- Closes a bearing seat in the round cheek of a robot's elbow and keeps the bearing from moving outward.
- Datum: the cheek's outer face, 94 mm across, and the bearing's axis.
- The seat is 51.98 mm wide. A 6205 bearing lies in it, its outer face 3 mm below the datum; the shaft ends level with that face. The inner ring is 33.6 mm across and turns.
- The cheek has four M6 threads on a 38 mm radius, at 45° to the arm.
- On one side of the robot a pointer sits under the screw at (26.9, 26.9) mm. A 3 mm pin at (32.9, 16.9) must stop it turning.
- Side load on the bearing: count on 9 kN when the slewing arm hits its stop.
- Paint mist and thinner. 400 a year.

The bearing lies 3 mm below the cheek, so the cap has a 3 mm spigot that reaches its outer ring. The spigot is 51.94 mm wide and centres the cap in the seat. A recess 40 mm wide and 2 mm deep keeps it off the turning inner ring and the shaft's end.

The flange is 6 mm thick. With 9 kN on the ring and the screws 12 mm outside the spigot's edge, bending there is 9,000 × 12 / (163 × 6²/6) = about 110 MPa; 6061-T6 yields near 275. It is 94 mm across, flush with the cheek, and has a 1.5 mm chamfer.

A round part like this is turned from bar, then drilled in a jig and painted. The spigot and the flange's underside are masked and stay bare: a coat of 0.05 mm would make the spigot 52.04 mm wide, too big for the 51.98 mm seat. Every cap gets the pointer's pin hole, so there is one part for both sides.

The model, in CadQuery:

```python
"""Elbow cap."""

import math
import cadquery as cq

CLEAR = {3: 3.4, 4: 4.5, 5: 5.5, 6: 6.6, 8: 9, 10: 11, 12: 13.5, 16: 17.5, 20: 22}
HOME_PIN = 3


def polar(r, angle, about=(0, 0)):
    return about[0] + r * math.cos(math.radians(angle)), about[1] + r * math.sin(math.radians(angle))


def circle_of(r, count, start=0, about=(0, 0)):
    return [polar(r, start + 360 * k / count, about) for k in range(count)]


CHEEK_Y, CHEEK_R, CHEEK_SEAT = (87, 108), 48, 90
CAP_T, CAP_SCREWS = 6, circle_of(38, 4, 45)
POINTER_PIN = (6, -10)


def moved(points, by):
    return [(x + by[0], y + by[1]) for x, y in points]


def elbow_cap_blank():
    reach = CHEEK_SEAT + 15 - CHEEK_Y[1]
    return (
        cq.Workplane("XZ")
        .polyline([
            (0, -1),
            (20, -1),
            (20, reach),
            (25.97 - 0.5, reach),
            (25.97, reach + 0.5),
            (25.97, 0),
            (CHEEK_R - 1, 0),
            (CHEEK_R - 1, CAP_T - 1.5),
            (CHEEK_R - 1 - 1.5, CAP_T),
            (0, CAP_T),
        ])
        .close()
        .revolve(360, (0, 0, 0), (0, 1, 0))
    )


result = (
    elbow_cap_blank()
    .faces(">Z")
    .workplane(origin=(0, 0, CAP_T))
    .pushPoints(CAP_SCREWS)
    .hole(CLEAR[6])
    .faces(">Z")
    .workplane(origin=(0, 0, CAP_T))
    .pushPoints(moved([POINTER_PIN], CAP_SCREWS[0]))
    .hole(HOME_PIN)
)
```
